Please design one arm of a satellite's 868 MHz dipole; 80 are needed a year. Measure x outward from the antenna's middle. The matching network is laid out for a tip at x = 96.5.

The arm lies flat on a circuit board, held by two M2 screws at x = 8.7 and 13.6, with the feed soldered on top at x = 4.7. Its mate starts on the other side of the middle and must not touch it. The arm's centre line runs 3 mm above the satellite's end face and 4 mm below the board's edge.

For launch the free end is curled round in a full ring and tied back onto the outer screw. The tie pulls on a small soldered eyelet with a 1.16 mm spigot and a 2.2 mm flange. Months later, when the tie is released, the arm has to spring straight by itself, in vacuum.

The arm is antenna and spring at once, and it is soldered in two places. Spring-hard phosphor bronze does all of that.

The ring sets the thickness. I put the eyelet's hole, 1.2 mm, 10 mm short of the tip, which leaves 86.5 - 13.6 = 72.9 mm to curl: a mean radius of 11.6 mm, and about 10.8 at the tightest. Foil of 0.1 mm then sees 110,000 x 0.05 / 10.8 = 510 MPa and comes back. At 0.15 mm it would be 760 MPa, and the arm could stay bent.

At 4 mm wide the strip keeps 1 mm off the end face and 2 mm inside the board's edge. It starts at x = 3, so the two arms stay 6 mm apart.

Eighty a year do not pay for a die, so the outline is milled. Cracks would start at a burr, so the upper edge is chamfered 0.04 mm and the lower one rounded as much. The tip's corners are R1.5.

The model, in build123d:

```python
"""Dipole arm."""

from build123d import *

CLEAR = {1.6: 1.8, 2: 2.2, 3: 3.4}
STRIP_T, STRIP_R = 0.1, 1.5  # spring-hard foil, which comes back from a radius of 10
STRIP_BREAK = 0.04  # its upper edge is chamfered, and its lower one brushed round
DIPOLE_W = 4
DIPOLE_FROM = 3
DIPOLE_TIP = 96.5
DIPOLE_SCREW_X = (8.7, 13.6)
TIE_HOLE, DIPOLE_TIE_X = 1.2, DIPOLE_TIP - 10  # a hole near each tip takes the tie's eyelet


def patch_of(x0, x1, y0, y1):
    """A rectangle between two values on each axis."""
    return Pos((x0 + x1) / 2, (y0 + y1) / 2) * Face.make_rect(abs(x1 - x0), abs(y1 - y0))


def strip_outline(start, tip, width, *holes):
    with BuildSketch() as face:
        add(patch_of(start, tip, -width / 2, width / 2))
        fillet(face.vertices().group_by(Axis.X)[-1], STRIP_R)
        for d, places in holes:
            with Locations(*[(x, 0) for x in places]):
                Circle(d / 2, mode=Mode.SUBTRACT)
    return face.sketch


with BuildPart() as arm:
    extrude(strip_outline(DIPOLE_FROM, DIPOLE_TIP, DIPOLE_W, (CLEAR[2], DIPOLE_SCREW_X), (TIE_HOLE, [DIPOLE_TIE_X])), amount=STRIP_T)
    chamfer(arm.faces().sort_by(Axis.Z)[-1].outer_wire().edges(), STRIP_BREAK)
    fillet(arm.faces().sort_by(Axis.Z)[0].outer_wire().edges(), STRIP_BREAK)

result = arm.part
```
